- Holds steel plates round the contacts of one switch pole, where they split and cool the arc at 480 V.
- Datum: the floor of the pole's bay, on its centre line.
- Plates: five, 24 mm along the pole, 22 mm wide, 1.5 mm thick. The lowest underside is 17 mm up, the others follow at 4.5 mm pitch.
- Fixed contact: on a strap over a moulded seat, 18 mm wide and 10 mm high, which runs through most of the chute's place. A 3 mm thick arm lifts away from it through notches in the plates.
- Ribs across the bay, 24 mm apart, each with a 17 mm wide opening in the middle, stand at the two ends.
- Barriers: 46 mm apart at the middle pole, 44 mm at the two outer ones, where the outermost barrier stands 21 mm from the centre line. Lid: 52 mm up.
- The arc's gas must leave along the pole.
- 9,000 a year, fitted by hand from above.

An arch suits a bay with a conductor running into it: it drops over the strap's seat from above and stays open at both ends for the arm and the gas. Its opening is 18.2 mm wide, so it straddles the 18 mm seat and needs no other sideways location.

Glass polyester is chosen because it does not melt beside the arc. The opening and all ten grooves run along the pole, which is also the way the compression mould opens, so no side cores are needed.

The grooves are 1.7 mm high and 2 mm deep. They hold the 1.5 mm plates by their edges and keep 3 mm of air between them. The legs are 5.4 mm thick, which leaves 3.4 mm behind a groove.

The chute is 23.8 mm long and 51.6 mm high, so it fits between the ribs and under the lid with little play and no screws. The ribs' openings are narrower than the plates, so once the chute is in, the plates cannot slide out.

CAD program (CadQuery, mm):

```python
"""Arc chute. An arch with grooves for the plates; z runs along the pole.

y runs up from the underside of the switch base, 4 mm below the bay's floor.
"""

import math

import cadquery as cq

SKIN = 1.5
DRAFT = 0.6
BASE_T = 4
WALL_H = 56
CHUTE_L = 24
ARC_PLATE = 22
ARC_PLATE_ZS = [21 + 4.5 * i for i in range(5)]
PLAY = 0.2

HALF_L = (CHUTE_L - PLAY) / 2


def arch(inset):
    """Corners of the grooved arch, with every side moved into the wall by inset."""
    outer = 29 / 2 - inset
    inner = 18.2 / 2 + inset
    groove = (ARC_PLATE + PLAY) / 2 + inset
    bottom = BASE_T + inset
    top = WALL_H - 2 * PLAY - inset

    side = [(inner, bottom)]
    for z in ARC_PLATE_ZS:
        low, high = z - inset, z + SKIN + PLAY + inset
        side += [(inner, low), (groove, low), (groove, high), (inner, high)]
    side.append((inner, WALL_H - BASE_T + inset))

    return (
        [(-x, y) for x, y in side]
        + side[::-1]
        + [(outer, bottom), (outer, top), (-outer, top), (-outer, bottom)]
    )


# The upper half has rounded draft corners, the lower half sharp ones
upper = cq.Workplane("XY").polyline(arch(0)).close().extrude(HALF_L, taper=DRAFT)
lower = (
    cq.Workplane("XY")
    .polyline(arch(0))
    .close()
    .workplane(offset=-HALF_L)
    .polyline(arch(HALF_L * math.tan(math.radians(DRAFT))))
    .close()
    .loft(ruled=True)
)

result = upper.union(lower)
```
